Needed: the panel that closes the back of a robot's base and carries its two cable connectors and a small battery board. Datum: the panel's centre, seen from outside.
- The cast base has a window 170 × 102 mm, from 52 below the datum to 50 above it, with M5 threads at (±91, ±50) and (0, ±60). Its machined face is at least 205 × 138.
- Two heavy-duty size 10B housings go on the outside; one brings the motors' 220 V. Each has a contact insert of 34 × 64 that passes inward, four M4 screws on 32 × 83, and locking levers 57 wide that need finger room at their grips, across the top and bottom of the housing.
- The battery board goes inside: 54 × 90, fixed at 45 × 81, on M3 standoffs 10 long. It must come out with the panel.
- It takes the pull of heavy plugs being fitted and removed.
- Dry workshop, IP40. 800 a year.

Two connectors and a board have to share a window 170 mm wide, so I lay the panel out from the widest things. The levers are 57 wide; housings 66 apart leave 9 mm between them. No finger fits in there, but the levers are gripped at top and bottom, where there is room. That puts the housings at x = 57 and −9 and leaves the other end for the board, centred at −55. It clears the nearer insert by 2 mm and the window's side by 3.

The plate is 4 mm S235. The housings' M4 screws then get nearly six turns of thread in the plate itself, with no nuts to hold inside, and plugging doesn't flex it. At 200 × 134 it covers the window all round.

Everything lies in one plane, so it is laser cut, then drilled and tapped. The two openings are 35 × 65, half a millimetre clear of the inserts on each side. Four 4.2 mm holes take self-clinching standoffs. Powder coating keeps it from rusting, with the threads masked. The rim of the back, 15 mm wide, is masked too: a panel that carries 220 V must be earthed, and it gets its earth from the base, bare metal on bare metal. A film of grease keeps the rust off there.

The model, in build123d:

```python
"""Connector plate."""

import math
from collections import namedtuple
from build123d import *

Bolts = namedtuple("Bolts", "face spots m grip length washer", defaults=[0])


def facing(way, x=0, y=0, z=0):
    """The plane through a point that looks along +x, -y and so on; on upright planes its y is up."""
    across, normal = {"+x": ((0, 1, 0), (1, 0, 0)), "-x": ((0, -1, 0), (-1, 0, 0)), "+y": ((-1, 0, 0), (0, 1, 0)),
                      "-y": ((1, 0, 0), (0, -1, 0)), "+z": ((1, 0, 0), (0, 0, 1)), "-z": ((1, 0, 0), (0, 0, -1))}[way]
    return Plane((x, y, z), across, normal)


def four(w, h, x=0, y=0):
    return tuple((x + a * w / 2, y + b * h / 2) for a, b in ((1, 1), (-1, 1), (-1, -1), (1, -1)))


SCREW = {3: (0.5, 3.4, 6, 5.5, 2.5), 4: (0.7, 4.5, 8, 7, 3), 5: (0.8, 5.5, 9.5, 8.5, 4), 6: (1, 6.6, 11, 10, 5),
         8: (1.25, 9, 14, 13, 6), 10: (1.5, 11, 17, 16, 8), 12: (1.75, 13.5, 20, 18, 10)}
BOX_X = -228
WINDOW_Z = 86
PANEL, PANEL_W, PANEL_H, PANEL_T = facing("-x", BOX_X, 0, WINDOW_Z), 200, 134, 4
PANEL_BOLTS = Bolts(PANEL, (*four(182, 100), (0, 60), (0, -60)), 5, PANEL_T, 12)
INLETS = (57, -9)
INLET_CUT = (35, 65)
INLET_SPOTS = four(32, 83)
INLET_BOLTS = Bolts(PANEL.offset(PANEL_T), tuple((x + u, v) for x in INLETS for u, v in INLET_SPOTS), 4, 4, 8)
BOARD_W = 54
BOARD_H = 90
BOARD_X = -55
STANDOFF_D = 4.2
BOARD_SPOTS = four(BOARD_W - 9, BOARD_H - 9)


def outline(corners):
    """A face from corners (x, y) or (x, y, radius), anticlockwise."""
    points, edges, ends = [Vector(c[0], c[1]) for c in corners], [], []
    for k, (p, c) in enumerate(zip(points, corners)):
        a, b = (points[k - 1] - p).normalized(), (points[(k + 1) % len(points)] - p).normalized()
        r, half = c[2] if len(c) > 2 else 0, math.radians(a.get_angle(b)) / 2
        ends.append((p + a * (r / math.tan(half)), p + (a + b).normalized() * (r / math.sin(half) - r), p + b * (r / math.tan(half))) if r else (p,))
    for k, end in enumerate(ends):
        if len(end) > 1:
            edges.append(Edge.make_three_point_arc(*end))
        edges.append(Edge.make_line(end[-1], ends[(k + 1) % len(ends)][0]))
    return Face(Wire(edges))


def rounds(face, spots, profile):
    """Round bodies of one profile (radius, height) at spots of a face."""
    one = Solid.revolve(Plane.XZ.location * outline(profile), 360, Axis.Z)
    return [face.location * Pos(x, y) * one for x, y in spots]


def sunk(face, spots, profile):
    add(rounds(face, spots, profile), mode=Mode.SUBTRACT)


def drilled(face, spots, d, depth, above=0):
    sunk(face, spots, ((0, above), (0, -depth), (d / 2, -depth), (d / 2, above)))


def cleared(b, counterbore=0, face=None):
    """A joint's clearance holes, and counterbores that rise so far from the heads' seat."""
    r, head = SCREW[b.m][1] / 2, SCREW[b.m][2] / 2
    top = ((r, b.grip), (head, b.grip), (head, b.grip + counterbore)) if counterbore else ((r, b.grip),)
    sunk(face or b.face, b.spots, ((0, b.grip + counterbore), (0, -4), (r, -4), *top))


CUT = Mode.SUBTRACT

with BuildPart() as plate:
    with BuildSketch():
        RectangleRounded(PANEL_W, PANEL_H, 6)
        with Locations([(x, 0) for x in INLETS]):
            RectangleRounded(*INLET_CUT, 2, mode=CUT)
    extrude(amount=PANEL_T)
    cleared(PANEL_BOLTS, face=Plane.XY)
    drilled(Plane.XY.offset(PANEL_T), INLET_BOLTS.spots, INLET_BOLTS.m, PANEL_T)
    drilled(Plane.XY.offset(PANEL_T), [(BOARD_X + x, y) for x, y in BOARD_SPOTS], STANDOFF_D, PANEL_T)

result = plate.part
```
